This shell encloses the rear of a round floor robot and forms its deck, at z 75.5 mm; x runs forward, y left and z up from the floor under the centre. It slips over the base's rim (radius 131.3) and rests on six screw seats at z 60, at (-98, ±43), (23, ±68) and (82, ±50), while in front a bumper of inner radius 130.3 moves back 4 mm and yaws by 1.4 degrees. Above z 64 the bumper slopes back over the shell, and at the nose its inner face reaches x 116 at the deck's height. From x 14 forward the base has its own wall, of radius 125.5, up to z 52. The deck lets a bin through (x -41 to 35, y ±60, with a spout 42 wide and a latch back to x -109, and hinges to x 41 at y ±29 to ±41), carries a start button at (72, 0), over a lamp and a receiver at y ±6.4, and holds a lid by magnets, 8 by 3, at (-25, ±69), with finger room at (21, ±97.5); 3.2 litres of fan air a second leave at the tail between z 45 and 60. A trim ring, two arcs of radius 122.7 about x 6.3 and x -16, and a fixed front panel are glued on the deck, with 2.5 mm pegs at (-85, ±77) and (70, ±83) for the ring and (58, ±70) for the panel. We need 100,000 a year.

One piece has to be outer skin, deck and button guide, so it is injection moulded in ABS with 2 mm walls. At 100,000 a year that also pays for a slide at the tail, whose pins form 88 vents of 2 mm in three rows. They open 276 mm², so the air leaves at 11.6 m/s; larger holes would cost less pressure but show the inside.

Behind the bumper the wall steps in to radius 125.5. Up to z 64 that leaves at least 4.8 mm, and 0.8 mm at full travel. Higher up the bumper's slope narrows the gap at the sides to some 2 mm, and to just over 1 mm at full travel. Ahead of x 14 the wall starts at z 52.2, just above the base's own wall. Above z 62 it curves inward, and at the nose a 45 degree shoulder takes it in from z 57.

Six bosses hang from the deck to the seats at z 60, with 2.3 mm pilots for thread-forming screws, so no screw shows from above. Cups hold the magnets below the deck. Two wells, 22 by 23 mm and 8 deep, let fingers under the lid. Inside corners of the main walls have a 1 mm radius, but 0.5 mm along the front shoulder.

The model, in CadQuery:

```python
"""Top shell."""

import math
import cadquery as cq

SIDES = (1, -1)  # left, right
WALL, THIN = 2, 1.6
RIB_DRAFT, SHUT_DRAFT = 0.6, 3.5  # ribs, and edges along which the halves of a mould shut on each other
CORNER_R, THIN_R, ROOT_R = WALL / 2, THIN / 2, 0.5  # inside corners of walls, thin walls and ribs
PILOT = 2.3
BOSS = 6
BODY_R, BODY_TOP_R = 134, 131.2  # lower face of the rear shell, at its rim and carried on to z = 80
BARREL_X, BARREL = 6.3, ((142.3, 14), (140.4, 36), (133.4, 61), (124.6, 80))  # upper face: its axis lies forward, so the crease climbs
BARREL_SWELL = {90: 0.2, 105: 0.8, 120: 0.1, 135: -0.7, 150: -0.5, 165: -0.2}  # by the angle from the nose: it bends the crease into a wave
TAIL_RIM_Z, SIDE_RIM_Z, TAIL_TOP_Z, SIDE_TOP_Z = 20, 17, 77.5, 79.3
GROOVE_REAR = -2.3
GROOVE_CHAMFER = (1.6, 2.4)
DRUM_R = 125.5  # wall in the groove and behind the bumper
DRUM_BLEND_Z, DRUM_BLEND_R = 62, 45  # it curves in toward the deck, which leaves the bumper's cover room to yaw
DRUM_END_X = 14
DECK_Z = 75.5
NOSE_ARC_X = -16
RING_R = 122.7
VENT_D, VENT_PITCH = 2, 4.2
VENT_ROWS = ((57, 31), (52.5, 30), (48, 27))  # height, holes
MAGNET_D, MAGNET_H, MAGNET_AT = 8, 3, (-25, 69)
FINGER_AT = (21, 97.5)
FINGER_W = 22
FINGER_L = 23
FINGER_DEPTH = 8
RING_PEGS = [(-85, 77), (-85, -77), (70, 83), (70, -83)]
PANEL_PEGS = [(58, 70), (58, -70)]
BUTTON_X, BUTTON_D, BUTTON_FLANGE, BUTTON_STROKE, BUTTON_EYE = 72, 14, 1.2, 0.3, 6.4
BUTTON_PLAY = 0.4  # the button rests on its switch, with this much room beyond each end of its stroke
SHELL_SCREWS = [(x, s * y) for x, y in ((-98, 43), (23, 68), (82, 50)) for s in SIDES]
SHELL_BOSS_Z = 60
SEAT_Z = 23.5
FRONT_WALL_Z = 52
BIN_X0 = -37
BIN_X1 = 31
BIN_Y = 56
RIM_Z = 72.4
TRAY_STEP = 2
SPOUT_R = 19
LID_FOAM_SET = 1.4
LATCH_W = 14
LATCH_TAB = 8
KNUCKLE_W = 6
KNUCKLE_Y = 35
FAN_X = -80


def polar(r, angle):
    return r * math.cos(math.radians(angle)), r * math.sin(math.radians(angle))


def paired(point):
    return [(point[0], s * point[1]) for s in SIDES]


def block(x0, x1, y0, y1, z0, z1, r=0):
    solid = cq.Workplane("XY", origin=(x0, y0, z0)).box(x1 - x0, y1 - y0, z1 - z0, centered=False)
    return solid.edges("|Z").fillet(r) if r else solid


def posts(points, d, z0, z1, draft=RIB_DRAFT):
    """Bosses or core pins of diameter d at z0, narrowing toward z1."""
    high = abs(z1 - z0)
    tip_r = d / 2 - high * math.tan(math.radians(draft))
    cones = [cq.Solid.makeCone(d / 2, tip_r, high, cq.Vector(x, y, z0), cq.Vector(0, 0, z1 - z0)) for x, y in points]
    return cq.Workplane(obj=cq.Compound.makeCompound(cones))


def holes(points, d, z0, z1):
    return cq.Workplane("XY", origin=(0, 0, z0)).pushPoints(points).circle(d / 2).extrude(z1 - z0)


def turned(profile, at=(0, 0)):
    """A profile of (radius, height) revolved about an upright axis."""
    return cq.Workplane("XZ", origin=(*at, 0)).polyline(profile).close().revolve(360, (0, 0, 0), (0, 1, 0))


def leaning(r, z0, z, draft=RIB_DRAFT):
    """The radius at z of a drafted wall that has the radius r at z0."""
    return r - (z - z0) * math.tan(math.radians(draft))


def pilot(at, d, z0, z1):
    """The drawn hole for a thread-forming screw; it measures d in the middle of the screw's grip."""
    way, r = math.copysign(0.3, z1 - z0), lambda depth: leaning(d / 2, 1.5 * d, depth)
    return turned([(0, z0), (r(0) + 0.3, z0), (r(0.3), z0 + way), (r(abs(z1 - z0)), z1), (0, z1)], at)


def across(points):
    """A side view, drawn as (x, z), extruded over the whole width."""
    return cq.Workplane("XZ", origin=(0, 140, 0)).polyline(points).close().extrude(280)


FRONT_STEP = [(leaning(DRUM_END_X - 0.8, SEAT_Z, z, -SHUT_DRAFT), z) for z in (SEAT_Z, FRONT_WALL_Z + 0.2)]  # where the shell's wall steps up over the chassis's


def rear_form(inset):
    """The rear shell's two faces, which meet in the crease."""
    rings = []
    for (r, z), lean, swell in zip(BARREL, (1, 1.02, 1.06, 1.13), (1, 1, 1, 0)):
        points = []
        for a in range(0, 360, 15):
            x, y = polar(r - inset * lean + swell * BARREL_SWELL.get(min(a, 360 - a), 0), a)
            points.append(cq.Vector(x + BARREL_X, y, z))
        ring = cq.Edge.makeSpline(points, periodic=True, parameters=list(range(len(points) + 1)))
        rings.append(cq.Wire.assembleEdges([ring]))
    lower = turned([(0, 15), (BODY_R + 0.1 - inset, 15), (BODY_TOP_R - inset, 79.9), (0, 79.9)])
    return lower.intersect(cq.Workplane(obj=cq.Solid.makeLoft(rings)))


def drum_form(inset, z0):
    """The wall behind groove and bumper, with a shoulder that clears the bumper's bevel."""
    top, shoulder = DECK_Z - inset, RING_R + 0.4 - inset * 0.41
    foot, knee = ((leaning(DRUM_R - inset, SEAT_Z, z), z) for z in (z0, DRUM_BLEND_Z))
    blend_r = DRUM_BLEND_R - inset
    start, middle, end = (polar(blend_r, RIB_DRAFT + a) for a in (0, 12.5, 25))
    x, z = knee[0] - start[0], knee[1] - start[1]  # centre of the blend
    drum = (
        cq.Workplane("XZ")
        .moveTo(*foot)
        .lineTo(*knee)
        .threePointArc((x + middle[0], z + middle[1]), (x + end[0], z + end[1]))
        .lineTo(0, z + end[1])
        .lineTo(0, z0)
        .close()
        .revolve(360, (0, 0, 0), (0, 1, 0))
    )
    return drum.intersect(turned([(0, 0), (shoulder + top, 0), (shoulder, top), (0, top)], (NOSE_ARC_X, 0)))


def shell_room():
    """The hollow of the top shell."""
    end = GROOVE_REAR - WALL
    side = [(-140, 10), (20, 10), (20, SEAT_Z), (end, SEAT_Z), (end - 0.6, DECK_Z - WALL), (-140, DECK_Z - WALL)]
    front = drum_form(WALL, 16).intersect(block(-30, 140, -140, 140, 0, 90))
    return rear_form(WALL + 0.1).intersect(across(side)).union(front)


BIN_LID_Z = RIM_Z + LID_FOAM_SET
BIN_LID_TOP = BIN_LID_Z + THIN
LATCH_X = FAN_X - SPOUT_R - WALL  # on the rim at the spout's tip
HINGE_R = BIN_LID_TOP - RIM_Z
HINGE_X = BIN_X1 + TRAY_STEP + WALL + HINGE_R + 0.25


def bin_opening(z0, z1):
    """Room for the bin's upper tray, with the spout that reaches back over the fan, its latch and its hinges."""
    by = TRAY_STEP + WALL + 0.8
    r = SPOUT_R + by - TRAY_STEP
    opening = block(BIN_X0 - by, BIN_X1 + by, -BIN_Y - by, BIN_Y + by, z0, z1, 6 + by)
    opening = opening.union(cq.Workplane("XY", origin=(FAN_X / 2, 0, z0)).slot2D(2 * r - FAN_X, 2 * r).extrude(z1 - z0))
    opening = opening.union(block(LATCH_X - LATCH_TAB - 0.8, LATCH_X + 6, -LATCH_W / 2 - 4.5, LATCH_W / 2 + 4.5, z0, z1, 1))
    for s in SIDES:
        y, half = s * KNUCKLE_Y, KNUCKLE_W + 1
        opening = opening.union(block(BIN_X1, HINGE_X + HINGE_R + 0.8, y - half, y + half, z0, z1, 1))
    return opening


def finger_wells(by, z0, z1, r):
    """The finger wells' form, grown by a wall, with a radius round the floor."""
    return (
        cq.Workplane(cq.Plane((*FINGER_AT, z0), (1, 0, 0), (0, 0, -1)))
        .sketch()
        .rect(FINGER_W + 2 * by, FINGER_L + 2 * by)
        .vertices()
        .fillet(6 + by)
        .finalize()
        .extrude(z0 - z1, taper=8)
        .faces("<Z")
        .edges()
        .fillet(r)
        .mirror("XZ", (0, 0, 0), union=True)
    )


def vent_places():
    """(y, z) of the tail vents."""
    return [(BODY_R * math.sin((k - (count - 1) / 2) * VENT_PITCH / BODY_R) * 0.98, z) for z, count in VENT_ROWS for k in range(count)]


under = DECK_Z - WALL
side_view = [(-136, TAIL_RIM_Z), (GROOVE_REAR, SIDE_RIM_Z), (GROOVE_REAR - 0.7, SIDE_TOP_Z), (-136, TAIL_TOP_Z)]
rear = rear_form(0).intersect(across(side_view))
# the groove's face comes first in the shell, as the chamfer's first length is measured on it
rear_faces = sorted(rear.faces().vals(), key=lambda f: -f.Center().x)
shell = cq.Workplane(obj=cq.Solid.makeSolid(cq.Shell.makeShell(rear_faces)))
shell = shell.faces(">X").edges("not %LINE").chamfer(*GROOVE_CHAMFER)
shell = shell.cut(posts([(BARREL_X, 0)], 2 * RING_R + 1, DECK_Z + 6, DECK_Z, 2))  # rebate for ring and lid
shell = shell.union(drum_form(0, SEAT_Z).intersect(block(-8, 140, -140, 140, 0, 90)))
shell = shell.cut(shell_room())
# ahead of the groove the chassis has the wall
shell = shell.cut(across([*FRONT_STEP, (140, FRONT_STEP[1][1]), (140, SEAT_Z)]))

# screw bosses, magnet cups, finger wells and the button's guide
shell = shell.union(posts(SHELL_SCREWS, BOSS + 0.3, under, SHELL_BOSS_Z))
for at in SHELL_SCREWS:
    shell = shell.cut(pilot(at, PILOT, SHELL_BOSS_Z, under))
magnets = paired(MAGNET_AT)
shell = (
    shell.union(posts(magnets, MAGNET_D + 7, under, DECK_Z - 4, 3))
    .union(posts(magnets, MAGNET_D + 3.6, under, DECK_Z - 7, 2))
    .cut(posts(magnets, MAGNET_D + 3.8, DECK_Z, DECK_Z - 2.3, 5))
    .cut(holes(magnets, MAGNET_D + 0.1, DECK_Z, DECK_Z - 2.3 - MAGNET_H))
)
well = DECK_Z - FINGER_DEPTH
shell = shell.union(finger_wells(THIN, under, well - THIN, THIN_R + THIN))
shell = shell.cut(finger_wells(0, DECK_Z, well, THIN_R))
guide = DECK_Z - BUTTON_FLANGE - BUTTON_STROKE - 2 * BUTTON_PLAY
button = [(BUTTON_X, 0)]
shell = (
    shell.union(posts(button, BUTTON_D + 8, under, guide - THIN, 5))
    .union(posts(button, 6.2, under, guide - 4, 2))
    .cut(holes(button, BUTTON_D + 4, DECK_Z, guide))
    .cut(posts(button, 3, guide, guide - 4))
    .cut(holes(paired((BUTTON_X, BUTTON_EYE)), 3, guide, guide - THIN))  # for the lamp and the receiver
)

# inside corners under the deck
shell = (
    shell.edges()
    .filter(lambda e: e.Length() > BOSS + 2 and all(abs(p.z - under) < 0.01 for p in e.positions((0, 0.5, 1))))
    .fillet(CORNER_R)
)


def on_shoulder(edge):
    """Whether the edge runs inside the wall, at the foot of the shoulder."""
    if edge.geomType() != "BSPLINE":
        return False
    p = edge.positionAt(0.5)
    return p.x > 0 and p.z > FRONT_WALL_Z + 1 and DRUM_R - 5 < math.hypot(p.x, p.y) < DRUM_R - THIN


shell = shell.edges().filter(on_shoulder).fillet(ROOT_R)
shell = (
    shell.edges()
    .filter(
        lambda e: e.geomType() == "HYPERBOLA"
        and abs(e.Center().x - GROOVE_REAR + WALL) < 1
        and abs(e.Center().y) > DRUM_R + 2
    )
    .fillet(CORNER_R)  # behind the groove
)
shell = shell.cut(holes(RING_PEGS + PANEL_PEGS, 2.7, under, DECK_Z))
shell = shell.cut(bin_opening(under, DECK_Z))
shell = shell.cut(cq.Workplane("YZ", origin=(-140, 0, 0)).pushPoints(vent_places()).circle(VENT_D / 2).extrude(34))

result = shell
```
